This is the water end of a three-plunger pump: 345 bar, 15 L/min, cold water. Datum: the crankcase's front face at the middle plunger; x forward, y across, z up.

- Plungers of 18 mm at y = -57, 0 and 57 reach x = 47.3.
- Each has a seal retainer, 32 mm across to x = 6, then 28 mm to x = 15, and before it a high pressure seal, 28 mm outside and 8 mm long. Water that weeps past this seal collects round the retainer's nose and must return to the suction side.
- Six bought valve cartridges, 26 mm across and 20 mm long, each held by a plug with an M30 x 1.5 thread and a 26 mm nose reaching 25 mm in. They must come out with the manifold in place.
- Eight M10 threads in the crankcase at y = ±28.5 and ±85.5, z = ±29.
- Suction G1/2 and pressure G3/8, open at both ends.
- 1,000 a year.

Every passage has to be a straight drilling, so I start with the valves. The inlet valves load from the front and the outlet valves from the top. One 13 mm drilling from above then joins outlet valve, plunger chamber and inlet valve. Two galleries, 14 and 13 mm, run the full 216 mm width and serve all three cylinders.

A solid block round this shape, 74 x 216 x 162 mm, would weigh 22 kg. I hot forge it in brass CW617N instead, from a flat parting at the back with 3 degrees of draft, or 2 on the end faces of the bosses that lie across the pull, so metal stands only round the bores.

The wall at the G3/8 ports is 5.6 mm, with a mean hoop stress of 34.5 x 8.35 / 5.65 = 51 MPa. Each chamber under pressure pushes with 21 kN on the four screws round it, so a screw between two of them takes up to 10.6 kN.

A slanted 3 mm drilling leads from each retainer's nose to the suction gallery. Sealing bores have 30 degree lead-ins, which spare the O-rings.

The model, in FreeCAD:

```python
"""Manifold."""

import FreeCAD as App
import Part
from FreeCAD import Vector
from math import cos, radians, sin, tan

X, Y, Z = Vector(1, 0, 0), Vector(0, 1, 0), Vector(0, 0, 1)
BOTH = (-1, 1)
CLEAR = {6: 6.6, 8: 9, 10: 11, 12: 13.5}
G38 = (16.7, 1.337)
G12 = (21, 1.814)
PORT = 12
LEAD, SLOPE = 1.5, tan(radians(30))  # a sealing bore's mouth is so much wider, and leads in at this slope
CYLINDERS = (-57, 0, 57)  # y
FORGE_DRAFT, FORGE_STOCK = 3, 1.5
HEAD_FRONT, HEAD_TOP, HEAD_HALF, HEAD_BOLT_FACE = 74, 88, 108, 62
HEAD_BOLTS = [(y, s * 29) for y in (-85.5, -28.5, 28.5, 85.5) for s in BOTH]
INLET, OUTLET = Vector(17, 0, -46), Vector(42, 0, 55)  # axes of the two galleries
INLET_D, OUTLET_D = 14, 13
CHAMBER = [(32, 11), (28, 23), (21, 51)]  # retainer, high pressure seal, plunger
RETURN = (3, Vector(8.5, 0, -16), 23)
PLUG_THREAD = (30, 1.5)
PLUG_NOSE = 26
PLUG_LENGTH = 25
VALVE_HEIGHT = 20


def rod(d, start, way, length):
    return Part.makeCylinder(d / 2, length, Vector(start), way)


def cone(d1, d2, start, way, length):
    return Part.makeCone(d1 / 2, d2 / 2, length, Vector(start), way)


def bore(body, start, way, steps):
    """A stepped hole: (diameter, depth) for each step."""
    for d, depth in steps:
        body = body.cut(rod(d, start, way, depth))
    return body


def tapped(thread, depth):
    """Steps of a blind thread and the drilled room under it."""
    d, pitch = thread
    return [(d, depth), (round(2 * (d - pitch)) / 2, depth + round(2 * pitch))]


def lead_in(body, start, way, d, depth=0, wider=LEAD):
    """The cone at the mouth of a bore d that begins at depth."""
    return body.cut(cone(d + wider, d, Vector(start) + way * depth, way, wider / 2 / SLOPE))


RETURN_WAY = Vector(sin(radians(RETURN[2])), 0, -cos(radians(RETURN[2])))


def rounded_rect(x, ys, zs, corner, inset):
    """A wire across x, drawn in by inset from the given limits."""
    r = corner - inset
    centres = [
        (ys[0] + corner, zs[0] + corner, 180),
        (ys[1] - corner, zs[0] + corner, 270),
        (ys[1] - corner, zs[1] - corner, 0),
        (ys[0] + corner, zs[1] - corner, 90),
    ]
    arcs = [
        [Vector(x, y + r * cos(radians(a + turn)), z + r * sin(radians(a + turn))) for turn in (0, 45, 90)]
        for y, z, a in centres
    ]
    edges = []
    for i, arc in enumerate(arcs):
        edges.append(Part.Arc(*arc).toShape())
        edges.append(Part.LineSegment(arc[2], arcs[(i + 1) % 4][0]).toShape())
    return Part.Wire(edges)


def manifold_forging():
    """Drawn toward +x from a flat die behind its back face."""
    lean = tan(radians(FORGE_DRAFT))

    def pad(ys, zs, height, corner, draft=FORGE_DRAFT):
        inset = (height + FORGE_STOCK) * tan(radians(draft))
        foot = rounded_rect(-FORGE_STOCK, ys, zs, corner, 0)
        top = rounded_rect(height, ys, zs, corner, inset)
        return Part.makeLoft([foot, top], True, True)

    def ridge(centre, r, way, limits):
        """A round boss across the pull, carried back to the flange."""
        foot = centre.x + FORGE_STOCK
        side = way.cross(X)

        def at(u, v):
            return centre - way * 130 + X * u + side * v

        start, end = at(r * lean, -r), at(r * lean, r)
        arc = Part.Arc(start, at(r, 0), end).toShape()
        back = Part.makePolygon([end, at(-foot, r + foot * lean), at(-foot, -r - foot * lean), start])
        profile = Part.Face(Part.Wire([arc] + back.Edges))
        return profile.extrude(way * 260).common(pad(*limits, 80, 5, 2))

    forging = (
        pad((-100, 100), (-74, 72), 26, 10)
        .fuse(pad((-88, 88), (-60, 62), 44, 10))
        .fuse(pad((-97, 97), (27, 57), 48, 5))
    )
    for y in CYLINDERS:
        centre = Vector(OUTLET.x, y, 0)
        forging = forging.fuse(ridge(centre, 24, Z, ((-130, 130), (14, HEAD_TOP + 3.5))))
        forging = forging.fuse(ridge(centre, 20, Z, ((-130, 130), (INLET.z, 30))))
        forging = forging.fuse(cone(56.5, 48, (-FORGE_STOCK, y, INLET.z), X, HEAD_FRONT + 2 * FORGE_STOCK))
    for y, z in HEAD_BOLTS:
        forging = forging.fuse(cone(27, 20, (-FORGE_STOCK, y, z), X, HEAD_BOLT_FACE + 2 * FORGE_STOCK))
    for axis, r in ((OUTLET, 14), (INLET, 17)):
        forging = forging.fuse(ridge(axis, r, Y, ((-HEAD_HALF - 3.5, HEAD_HALF + 3.5), (-100, 100))))
    return forging


VALVE_POCKET = tapped(PLUG_THREAD, 12) + [(PLUG_NOSE, PLUG_LENGTH + VALVE_HEIGHT)]
VALVE_SEATS = [((HEAD_FRONT, y, INLET.z), X) for y in CYLINDERS] + [((OUTLET.x, y, HEAD_TOP), Z) for y in CYLINDERS]
GALLERIES = [(INLET, G12, INLET_D), (OUTLET, G38, OUTLET_D)]  # G1/2 inlet and G3/8 outlet, each at both ends
PLUG_MOUTH, CHAMBER_MOUTHS = (PLUG_NOSE, VALVE_POCKET[1][1]), [(CHAMBER[0][0], 0), (CHAMBER[1][0], CHAMBER[0][1])]
SPOT_FACE, RISER = 22, HEAD_TOP - INLET.z - 10

manifold = manifold_forging().common(
    Part.makeBox(HEAD_FRONT, 2 * HEAD_HALF, HEAD_TOP + 100, Vector(0, -HEAD_HALF, -100))
)
for y in CYLINDERS:
    manifold = bore(manifold, (0, y, 0), X, CHAMBER)
    manifold = bore(manifold, (HEAD_FRONT, y, INLET.z), -X, VALVE_POCKET + [(OUTLET_D, HEAD_FRONT - INLET.x)])
    manifold = bore(manifold, (OUTLET.x, y, HEAD_TOP), -Z, VALVE_POCKET + [(OUTLET_D, RISER)])
    for mouth in CHAMBER_MOUTHS:
        manifold = lead_in(manifold, (0, y, 0), X, *mouth)
    manifold = manifold.cut(rod(RETURN[0], RETURN[1] + Y * y - RETURN_WAY * 2, RETURN_WAY, 31))
for mouth, way in VALVE_SEATS:
    manifold = lead_in(manifold, mouth, -way, *PLUG_MOUTH)
for y, z in HEAD_BOLTS:
    manifold = bore(
        manifold, (HEAD_FRONT, y, z), -X, [(SPOT_FACE, HEAD_FRONT - HEAD_BOLT_FACE), (CLEAR[10], HEAD_FRONT)]
    )
for axis, size, d in GALLERIES:
    manifold = manifold.cut(rod(d, axis - Y * HEAD_HALF, Y, 2 * HEAD_HALF))
    for s in BOTH:
        manifold = bore(manifold, axis + Y * (s * HEAD_HALF), Y * -s, tapped(size, PORT + 1))

result = manifold.removeSplitter()
Part.show(result)
```
